This is the outer shell of a below-elbow prosthesis, shaped to each wearer; 300 a year. Measure x from the hand's face, negative toward the elbow, and angles from the upper-arm side.

- Front: takes a 42.6 mm ring from x = −4.5 to −15, then a 42.2 mm holder to −24.5. The ring has four M3 threads at −9.5, every 90°, and an O-ring of 1.5 mm cord at −6.5, on a 40.7 mm groove floor.
- Inside: a limb cup, 68 mm across at −160, with M3 inserts at −180 (±76°) and −158 (±152°). Its foam ring at −140, 3 mm high on 63.7 mm, needs 30 % squeeze.
- Through the wall: a switch with 12 mm thread at −52 (0°), a port with 6 mm thread at −55 (55°), and a 16 mm silicone tube at −89 (0°), leaning 33° toward the wrist.

The hand pulls with 300 N. Expect rain and sweat.

No two sockets are alike, so any mould would serve once. I print it in PA12 powder and paint it. The wall is 2.8 mm.

The front end stays solid and is bored to 43 mm. That leaves the O-ring a gap of 1.15 mm, a squeeze of 23 %. The ring's screw heads sit on flats, with 1.8 mm of wall under them. At 75 N a screw, the bearing stress is 75 / (3 × 1.8) = 14 MPa, which PA12 carries.

The O-ring doesn't guard these screws: they sit 3 mm behind it. Rain that crept under a dry head would run down its 3.4 mm hole and along the 0.2 mm gap round the ring, to the wiring inside. So I have each of the four heads bedded in neutral silicone sealant when the hand is fitted, and again whenever it has been off. The old sealant is peeled away first, and the new needs a day to cure before it meets rain.

A curved wall gives a washer or nut no flat seat. Round the switch and the port I thicken it inside, then face both sides flat, 1.6 mm apart. The tube's hole is 15.5 mm, so the silicone is squeezed by 0.5 mm and seals. At −140 the inside leaves the foam 2.1 mm. The rear edge is trimmed along a curve.

CAD program (CadQuery, mm):

```python
"""Outer socket."""

import math
import cadquery as cq

RING_X = (-4.5, -2.3)
RING_END = -15
RING_D = 42.6
HOLDER_END = -24.5
RING_SCREW_X, RING_SCREW_R, RING_SCREW_CLOCKS = -9.5, 23.3, (0, 90, 180, 270)  # behind the O-ring, so the heads are bedded in neutral silicone sealant
SOCKET_ROWS = [
    (-200, -37, 37, -36, 38.6, 2, 2, 1),
    (-160, -37, 37, -36, 38, 2, 2, 1),
    (-121, -36.4, 36.4, -35.6, 37.4, 2, 2, 1),
    (-78, -33, 33, -31.6, 34.4, 2, 2, 1),
    (-42, -28.3, 28.3, -26.8, 30, 2, 2, 1),
    (-17, -24.4, 24.4, -23.9, 25, 2, 2, 0.3),
    (RING_X[0], -23.7, 23.7, -23.7, 23.7, 2, 2, 0),
]
SOCKET_WALL = 2.8
BRIM = [(-140, 48), (-146, 35), (-161, 27), (-184, 23), (-200, 18), (-211, 8), (-219, -10)]  # (x, z) of the trim line
OUTER_TRIM = [(-178, 30), (-189, 16), (-190, 2), (-182, -16), (-168, -31), (-154, -44)]
BRIM_SCREWS = [(-180, 76), (-180, -76), (-158, 152), (-158, -152)]  # x, clock
POWER_AT = (-52, 0)
POWER_D = 15
TUBE_AT = (-89, 0, 35.5)
TUBE_LEAN = 33
TUBE_D = 16
PORT_AT, PORT_D = (-55, 55), 9
POWER_THREAD = 12
PORT_THREAD = 6
PANEL_T = 2
PANEL_SEAL_ROOM = 0.4
TUBE_SQUEEZE = 0.5


def turn(axis, angle):
    return cq.Location((0, 0, 0), axis, angle)


def radial(x, radius, clock):
    """A place round the forearm's axis, with z outward; clock runs from +z toward +y."""
    return turn((1, 0, 0), -clock) * cq.Location((x, 0, radius))


def rod(seat, d, z0, z1):
    """A cylinder on a seat's z axis, from z0 to z1."""
    return cq.Workplane(cq.Plane(seat)).workplane(offset=z0).circle(d / 2).extrude(z1 - z0)


def running(steps):
    """The running total of the steps, from 0."""
    run = [0]
    for step in steps:
        run.append(run[-1] + step)
    return run


def span(run, s):
    """The index of the last total that is not beyond s."""
    return sum(r <= s for r in run) - 1


def row_curve(rows):
    """The length of a curve that passes through the rows without overshooting them, and the row at any place on it."""
    steps = [math.hypot(b[0] - a[0], max(abs(v - u) for u, v in zip(a[1:5], b[1:5]))) for a, b in zip(rows, rows[1:])]
    rates = [[(v - u) / h for u, v in zip(a, b)] for a, b, h in zip(rows, rows[1:], steps)]
    slopes = [rates[0], *([2 * p * q / (p + q) if p * q > 0 else 0 for p, q in zip(a, b)] for a, b in zip(rates, rates[1:])), rates[-1]]
    run = running(steps)

    def row(s):
        k = min(span(run, s), len(steps) - 1)
        t, h = (s - run[k]) / steps[k], steps[k]
        return [(1 + 2 * t) * (1 - t) ** 2 * a + t * (1 - t) ** 2 * h * p + t * t * (3 - 2 * t) * b + t * t * (t - 1) * h * q
                for a, b, p, q in zip(rows[k], rows[k + 1], slopes[k], slopes[k + 1])]
    return run[-1], row


def section(row, count):
    """Points at even steps round a row's outline, from the middle of its underside."""
    x, y0, y1, z0, z1, above, below, mid = row
    fine = []
    for degrees in range(-90, 271):
        c, s = math.cos(math.radians(degrees)), math.sin(math.radians(degrees))
        high, power = (z1 - mid, above) if s > 0 else (mid - z0, below)
        reach = (abs(c) ** power + abs(s) ** power) ** (-1 / power)
        fine.append(((y0 + y1) / 2 + (y1 - y0) / 2 * reach * c, mid + high * reach * s))
    run = running(map(math.dist, fine, fine[1:]))
    points = []
    for k in range(count):
        s = run[-1] * k / count
        i = span(run, s)
        t = (s - run[i]) / (run[i + 1] - run[i])
        points.append(cq.Vector(x, *(a + (b - a) * t for a, b in zip(fine[i], fine[i + 1]))))
    return points


def flowing(rows, wall=0, step=8, count=24):
    """A smooth body along x through the rows, or the room inside its wall."""
    length, row = row_curve(rows)
    last = round(length / step)
    rings = [section(row(length * i / last), count) for i in range(last + 1)]

    def inset(i, k):
        normal = (rings[i][(k + 1) % count] - rings[i][k - 1]).cross(rings[min(i + 1, last)][k] - rings[max(i - 1, 0)][k]).normalized()
        return rings[i][k] - cq.Vector(0, normal.y, normal.z) * (wall / max(1 - normal.x ** 2, 0.3))
    splines = [cq.Edge.makeSpline([inset(i, k) for k in range(count)], periodic=True, parameters=list(range(count + 1))) for i in range(last + 1)]
    return cq.Workplane(obj=cq.Solid.makeLoft([cq.Wire.assembleEdges([spline]) for spline in splines]))


def on_socket(x, clock):
    """A place on the outer socket's skin, with z outward."""
    length, row = row_curve(SOCKET_ROWS)
    ring = section(min((row(s / 2) for s in range(int(2 * length))), key=lambda r: abs(r[0] - x)), 360)
    p = min(ring, key=lambda p: abs(math.degrees(math.atan2(p.y, p.z)) - clock))
    return radial(x, round(math.hypot(p.y, p.z), 1), clock)


def behind(line, *corners):
    """What a trim line (x, z) cuts off."""
    outline = cq.Workplane("XZ", origin=(0, 60, 0)).spline(line)
    for corner in corners:
        outline = outline.lineTo(*corner)
    return outline.close().extrude(120)


TUBE = cq.Location(TUBE_AT) * turn((0, 1, 0), TUBE_LEAN)
POWER, PORT = (on_socket(*at) * turn((0, 1, 0), 7.5) * cq.Location((0, 0, -1)) for at in (POWER_AT, PORT_AT))
BRIM_SEATS = [on_socket(*at) * cq.Location((0, 0, -0.3)) for at in BRIM_SCREWS]

panels = (POWER, POWER_THREAD, POWER_D), (PORT, PORT_THREAD, PORT_D)

# the room inside, less the ring's end and the pads behind the panels
room = flowing(SOCKET_ROWS, SOCKET_WALL).cut(cq.Workplane().box(-RING_END, 80, 80).translate((RING_END / 2, 0, 0)))
for seat, d, _ in panels:
    room = room.cut(rod(seat, d + 8, -PANEL_T - 0.5, 0))
socket = flowing(SOCKET_ROWS).cut(room)

# the ring's bore, with a lead at its mouth
mouth, bore_r = RING_X[0] + 0.1, (RING_D + 0.4) / 2
floor = mouth - (RING_X[0] - HOLDER_END + 0.5)
socket = socket.cut(
    cq.Workplane("XY")
    .polyline([(mouth, 0), (mouth, bore_r + 0.5), (mouth - 0.5, bore_r), (floor, bore_r), (floor, 0)])
    .close()
    .revolve(360, (0, 0, 0), (1, 0, 0))
)

socket = socket.cut(behind(BRIM, (-240, 60))).cut(behind(OUTER_TRIM, (-240, -50), (-240, 50)))

screws = BRIM_SEATS + [radial(RING_SCREW_X, RING_SCREW_R, clock) for clock in RING_SCREW_CLOCKS]
for seat in screws:
    socket = socket.cut(rod(seat, 3.4, -4, 0).union(rod(seat, 6.2, 0, 3)))

for seat, d, rim in panels:
    socket = socket.cut(
        rod(seat, d + 0.2, -5, 0)
        .union(rod(seat, rim + 0.3, -PANEL_SEAL_ROOM, 4 - PANEL_SEAL_ROOM))
        .union(rod(seat, d + 6, -PANEL_T - 4, -PANEL_T))
    )

socket = socket.cut(rod(TUBE, TUBE_D - TUBE_SQUEEZE, -15, 15))

result = socket
```
